This cover closes the neck opening of a humanoid robot's trunk and holds its forward-looking depth camera; 300 are needed a year, for indoor use near 48 V electronics. From the middle of the flat neck deck's top face, with x left, y back and z up, it has to fit round a fixed 34 mm neck post at (0, -20) and two lifting eyes at (±28, 22), which are screwed in after it and have 20 mm feet and 36 mm rings with their middle at z = 19, use M3 threads in the deck at (±7, 26), and fill a shell opening that wraps circles of 55 mm radius at (0, 0) and 28 mm radius at (±22, -56). The camera is 66 wide, 18 deep and 16 high, with its front at y = -70 and its middle at z = 14, and the head begins at z = 47; the collar carries only the camera's 40 g, and the camera is glued in.

A flame-retardant PC-ABS moulding gives the plate, the neck cone and the camera's brow in one piece, with walls of about 2.5 mm.

The plate follows the shell opening with a 0.5 mm gap. A cone narrows from 72 to 44 mm as it rises to z = 38, clear of the head. Its 35 mm hole leaves 0.5 mm round the post. The lifting eyes stand in 20.6 mm holes, so that their feet can bear on the deck and not on plastic. They also set the size of the cone's foot: a turning ring needs 18 mm from its middle, and a foot of 80 mm leaves only 16.8 mm, so that the ring strikes the cone over the last 2.6 mm of thread. The foot of 72 mm leaves 19.5 mm, which gives the ring 1.5 mm of room.

The camera goes in from below, under a brow with a 2.5 mm roof. The hollow under the brow runs 2 mm past the brow's front, through the plate as well. The mould's lower core can therefore open the camera's window by itself, and no side slide is needed. The brow's sides lean 1.5° for release.

CAD program (FreeCAD, mm):

```python
"""Collar. The well round the neck, with a cone for the post and a brow for the camera. The deck's top face lies at z = 246."""

import math
import FreeCAD as App
import Part
from FreeCAD import Vector

CLEAR = {2: 2.4, 2.5: 2.9, 3: 3.4, 4: 4.5, 5: 5.5, 6: 6.6}
WALL = 2.5
NECKLINE = ((0, 0, 55), (-22, -56, 28), (22, -56, 28))
DECK_Z = 238
DECK_T = 8
NECK_Y = -20
NECK_D = 34
COLLAR_T, COLLAR_SCREW, CONE_D, CONE_TOP = 2.5, (7, 26), (72, 44), 284  # the rings of the lifting eyes turn past the cone
EYE_AT = (28, 22)
EYE_FOOT = (20, 6)
CAMERA, CAMERA_Y, CAMERA_Z = (66, 18, 16), -70, 260  # width, depth, height


def drill(points, z, d, depth):
    """Holes that are drilled downward from the height z."""
    return [Part.makeCylinder(d / 2, depth, Vector(x, y, z - depth)) for x, y in points]


def belt(circles, z):
    """The outline that runs anticlockwise round circles (x, y, r), at the height z."""
    normals = [math.atan2(b[1] - a[1], b[0] - a[0]) - math.acos((a[2] - b[2]) / math.dist(a[:2], b[:2])) for a, b in zip(circles, circles[1:] + circles[:1])]

    def at(c, t):
        return Vector(c[0] + c[2] * math.cos(t), c[1] + c[2] * math.sin(t), z)

    edges = []
    for k, c in enumerate(circles):
        start, end = normals[k - 1], normals[k]
        sweep = (end - start) % math.tau
        edges.append(Part.Arc(at(c, start), at(c, start + sweep / 2), at(c, end)).toShape())
        edges.append(Part.LineSegment(at(c, end), at(circles[(k + 1) % len(circles)], end)).toShape())
    return Part.Wire(edges)


def panel(x0, x1, y0, y1, r, z):
    return belt([(x0 + r, y0 + r, r), (x1 - r, y0 + r, r), (x1 - r, y1 - r, r), (x0 + r, y1 - r, r)], z)


def brow(x0, x1, y0, y1, r, z, height, taper):
    """A block with round corners whose sides lean inward by the taper."""
    d = height * math.tan(math.radians(taper))
    bottom = panel(x0, x1, y0, y1, r, z)
    top = panel(x0 + d, x1 - d, y0 + d, y1 - d, r - d, z + height)
    return Part.makeLoft([bottom, top], True, True)


def both(points):
    return [(s * x, y) for x, y in points for s in (1, -1)]


COLLAR_HOLES, COLLAR_Z = both([COLLAR_SCREW]), DECK_Z + DECK_T


def collar_room():
    """The hollow under the collar's cone and brow; the camera goes in from below."""
    w, _, h = CAMERA
    cone = Part.makeCone(CONE_D[0] / 2 - 1.7, CONE_D[1] / 2 - 1.7, CONE_TOP - COLLAR_Z - WALL, Vector(0, NECK_Y, COLLAR_Z))
    camera = brow(-w / 2 - 0.8, w / 2 + 0.8, CAMERA_Y - 3, NECK_Y - 10 - WALL, 1, COLLAR_Z, CAMERA_Z + h / 2 - COLLAR_Z, 1.5)
    return cone.fuse(camera).removeSplitter()


w, _, h = CAMERA
collar = Part.Face(belt([(x, y, r - 0.5) for x, y, r in NECKLINE], COLLAR_Z)).extrude(Vector(0, 0, COLLAR_T))
cone = Part.makeCone(CONE_D[0] / 2, CONE_D[1] / 2, CONE_TOP - COLLAR_Z - COLLAR_T, Vector(0, NECK_Y, COLLAR_Z + COLLAR_T))
camera = brow(-w / 2 - 3.3, w / 2 + 3.3, CAMERA_Y - 1, NECK_Y - 10, 1, COLLAR_Z + COLLAR_T, CAMERA_Z + h / 2 - COLLAR_Z, 1.5)
collar = collar.fuse(cone).fuse(camera).removeSplitter()
collar = collar.cut(collar_room())

holes = drill([(0, NECK_Y)], CONE_TOP, NECK_D + 1, WALL)
holes += drill(COLLAR_HOLES, COLLAR_Z + COLLAR_T, CLEAR[3], COLLAR_T)
holes += drill(both([EYE_AT]), COLLAR_Z + COLLAR_T, EYE_FOOT[0] + 0.6, COLLAR_T)
for hole in holes:
    collar = collar.cut(hole)

result = collar.removeSplitter()
Part.show(result)
```
